The supply cord of a rack power strip enters through this end piece, which also closes the last 21 mm of the open front. Measured from its outer face and the body's axis, it sits on the end of a 44 mm square channel at 3 mm depth, held by two 3.5 mm screws 17 mm out, under a 1.5 mm bracket with an 18 mm hole; the channel's front has a 39.2 mouth between lips 1.2 thick, side walls 20.7 out and rests 19.3 behind the front. A bought strain-relief bushing needs a 14 mm hole with flats 12.6 apart in a wall of up to 3 mm, its head is 17 across and 7.2 high and must not stand proud of the bracket, and it passes on 60 N of pull as well as twist; 50,000 a year, dry indoors.

The bushing's head is the problem: 7.2 mm high, with only the bracket's 1.5 to hide in. I sink it 5.7 mm into a cup, so that it ends flush.

The cup is 18 mm across inside, like the bracket's hole, with a wall of 2.7. Its floor, also 2.7 thick, has the 14 mm hole with two flats, which keep the bushing from turning. A pull of 60 N shears the floor round the hole at 60 / (3.14 x 14 x 2.7) = 0.5 MPa.

The rest is a 3 mm plate, clamped between bracket and channel, with 3.9 mm screw holes. From it a tongue runs 20.9 mm into the channel. Its face fills the mouth, and its 3 mm skirts go back to 19.1, where the channel's rests support them.

I mould it in ABS V0. The mould opens along the tongue, and the cup lies the same way, so no slides are needed.

The part in FreeCAD (millimetres):

```python
"""Cord cap."""

import math

import FreeCAD as App
import Part
from FreeCAD import Vector

SIDE, CORNER_R = 44, 1
SCREW_R = 17  # end screws, from the middle of the section
MID = SIDE / 2
TONGUE = 21
CAP_T = 3
FACE_H = 38.6
SEAM = 0.3
REBATE = 1.4
BLANK_T = 2.7
CAP_SKIRTS = 41
PLAY = 0.1  # the tongue is so much shorter than its place
DRAFT, ROOT_R = 0.6, 0.5  # of all mouldings
WELL_DEEP = 17.5
FLOOR_T = 1.6
SEAT = WELL_DEEP + FLOOR_T
EAR_T = 1.5
SCREW_HOLE, EAR_CORD_HOLE = 3.9, 18
BUSH_HOLE = 14
BUSH_FLATS = 12.6
BUSH_HEAD_T = 7.2
BUSH_WALL = 2.7
BUSH_SUNK = BUSH_HEAD_T - EAR_T  # its head ends flush with the ear, clear of the rack's post

X_AXIS = Vector(1, 0, 0)


def outline(x, z, width, height, r=0):
    """A rectangle across x, centred on y = 0 and the given z, with corners of radius r."""
    y1, y2 = -width / 2, width / 2
    z1, z2 = z - height / 2, z + height / 2
    if r == 0:
        corners = [(y1, z1), (y2, z1), (y2, z2), (y1, z2), (y1, z1)]
        return Part.makePolygon([Vector(x, y, w) for y, w in corners])
    k = r * (1 - math.sqrt(0.5))  # from the sharp corner to the middle of the arc
    curves = [
        Part.LineSegment(Vector(x, y1 + r, z1), Vector(x, y2 - r, z1)),
        Part.Arc(Vector(x, y2 - r, z1), Vector(x, y2 - k, z1 + k), Vector(x, y2, z1 + r)),
        Part.LineSegment(Vector(x, y2, z1 + r), Vector(x, y2, z2 - r)),
        Part.Arc(Vector(x, y2, z2 - r), Vector(x, y2 - k, z2 - k), Vector(x, y2 - r, z2)),
        Part.LineSegment(Vector(x, y2 - r, z2), Vector(x, y1 + r, z2)),
        Part.Arc(Vector(x, y1 + r, z2), Vector(x, y1 + k, z2 - k), Vector(x, y1, z2 - r)),
        Part.LineSegment(Vector(x, y1, z2 - r), Vector(x, y1, z1 + r)),
        Part.Arc(Vector(x, y1, z1 + r), Vector(x, y1 + k, z1 + k), Vector(x, y1 + r, z1)),
    ]
    return Part.Wire([c.toShape() for c in curves])


def drafted_block(x, z, width, height, length, r=0, draft=DRAFT):
    """A block along x that narrows by the draft, or widens if it is negative."""
    d = abs(length) * math.tan(math.radians(draft))
    start = outline(x, z, width, height, r)
    end = outline(x + length, z, width - 2 * d, height - 2 * d, r - d if r else 0)
    return Part.makeLoft([start, end], True, True)


def drafted_round(radius, length, base, axis=X_AXIS, draft=DRAFT):
    d = length * math.tan(math.radians(draft))
    return Part.makeCone(radius, radius - d, length, base, axis)


def make_end_cap():
    """The plate's outer face lies on x = 0; the tongue enters the channel.

    z runs back from the channel's front, so the body's axis lies at z = 22.
    """
    length = TONGUE - PLAY
    plate = drafted_block(CAP_T, MID, SIDE, SIDE, -CAP_T, CORNER_R)
    for y in (-SCREW_R, SCREW_R):
        plate = plate.cut(
            drafted_round(SCREW_HOLE / 2, CAP_T, Vector(CAP_T, y, MID), -X_AXIS, -DRAFT)
        )
    face = drafted_block(CAP_T, BLANK_T / 2, FACE_H, BLANK_T, length)
    flange = drafted_block(CAP_T, (REBATE + SEAT) / 2, CAP_SKIRTS, SEAT - REBATE, length)
    # the room between the skirts, open at the top
    channel = drafted_block(
        CAP_T, BLANK_T + SIDE / 2, CAP_SKIRTS - 2 * CAP_T, SIDE, length, 2 * ROOT_R, -DRAFT
    )
    tongue = flange.fuse(face).cut(channel).removeSplitter()
    end_edges = [
        e for e in tongue.Edges if all(abs(v.X - CAP_T - length) < 1e-4 for v in e.Vertexes)
    ]
    tongue = tongue.makeChamfer(SEAM, [min(end_edges, key=lambda e: e.CenterOfMass.z)])
    return plate.fuse(tongue)


def bushing_pocket():
    return drafted_round(EAR_CORD_HOLE / 2, BUSH_SUNK, Vector(0, 0, MID))


# a cup takes the bushing's head
cup = drafted_round(
    EAR_CORD_HOLE / 2 + BUSH_WALL, BUSH_SUNK + BUSH_WALL - CAP_T, Vector(CAP_T, 0, MID)
)

# its hole with two flats
bush_hole = Part.makeCylinder(
    BUSH_HOLE / 2, BUSH_WALL, Vector(BUSH_SUNK, 0, MID), X_AXIS
).common(Part.makeBox(BUSH_WALL, BUSH_FLATS, SIDE, Vector(BUSH_SUNK, -BUSH_FLATS / 2, 0)))

result = make_end_cap().fuse(cup).cut(bushing_pocket()).cut(bush_hole).removeSplitter()
Part.show(result)
```
